Bracket to hang a small vertical motor from three rubber mounts, 20,000 a year. Datum: centre of the motor's front face, z up along the shaft.

Motor: 35.8 mm can, 13 mm boss on the face, two M3 threads at x = ±12.5. Mounts: on a 31 mm radius at 90°, 210° and 330°, with their seats 16 mm below the face. Each has a 10.2 mm neck, and its groove will be made to suit your thickness.

The bracket passes down through a ring of 46.4 mm inside diameter and must not touch it when the motor sways. A cover leaves 2.9 mm above the face at 20 mm radius and 5 mm at 15 mm radius.

The motor and what it turns weigh about 0.25 kg. Users pull upward on the shaft with up to 25 N, perhaps all on one mount. Indoor air, occasional damp.

The mounts sit 16 mm below the face and outside the can, so the shape is a disc with three cranked legs. I stamp it from 1.2 mm galvanised strip in a progressive die; the zinc deals with damp.

The legs are 15 mm wide. If one takes the whole 25 N, it bends about the can's edge, 14 mm from the mount: 25 × 14 / (15 × 1.2² / 6) = 97 MPa, below the yield of mild strip.

The legs drop 1.3 mm outside the can, and their outer corners lie at 21.7 mm radius, which leaves 1.5 mm to the ring. The bends have 1.2 mm inner radius. Each 10.2 mm hole starts 4.3 mm beyond its bend, so bending doesn't pull it out of round. The boss gets a 13.2 mm hole and the screws 3.4 mm holes.

The part in CadQuery (millimetres):

```python
"""Motor plate. A disc on the motor's face with three cranked legs"""

import cadquery as cq

MOTOR_BOSS_D = 13
MOTOR_SCREW_X = 12.5
PLATE_T, PLATE_R, BEND_R, LEG_W, LEG_DROP = 1.2, 18, 1.2, 15, 16
MOUNT_R = 31
MOUNT_ANGLES = (90, 210, 330)
ISOLATOR_HOLE = 10.2

x, t = PLATE_R + BEND_R, PLATE_T
outer_r = BEND_R + t

section = (
    cq.Workplane("XZ")
    .moveTo(0, 0)
    .lineTo(x - BEND_R, 0)
    .tangentArcPoint((BEND_R, -BEND_R))
    .lineTo(x, outer_r - LEG_DROP)
    .tangentArcPoint((outer_r, -outer_r))
    .lineTo(MOUNT_R, -LEG_DROP)
    .lineTo(MOUNT_R, t - LEG_DROP)
    .lineTo(x + t + BEND_R, t - LEG_DROP)
    .tangentArcPoint((-BEND_R, BEND_R))
    .lineTo(x + t, t - outer_r)
    .tangentArcPoint((-outer_r, outer_r))
    .lineTo(0, t)
    .close()
)
mount = cq.Workplane("XY", origin=(MOUNT_R, 0, -LEG_DROP))
leg = (
    section.extrude(LEG_W / 2, both=True)
    .union(mount.circle(LEG_W / 2).extrude(t))
    .cut(mount.circle(ISOLATOR_HOLE / 2).extrude(t))
)

plate = cq.Workplane("XY").circle(PLATE_R - 0.5).extrude(t)
for a in MOUNT_ANGLES:
    plate = plate.union(leg.rotate((0, 0, 0), (0, 0, 1), a))
plate = (
    plate.faces(">Z")
    .workplane(origin=(0, 0, 0))
    .hole(MOTOR_BOSS_D + 0.2)
    .pushPoints([(-MOTOR_SCREW_X, 0), (MOTOR_SCREW_X, 0)])
    .hole(2 * 1.7)
)

result = plate
```
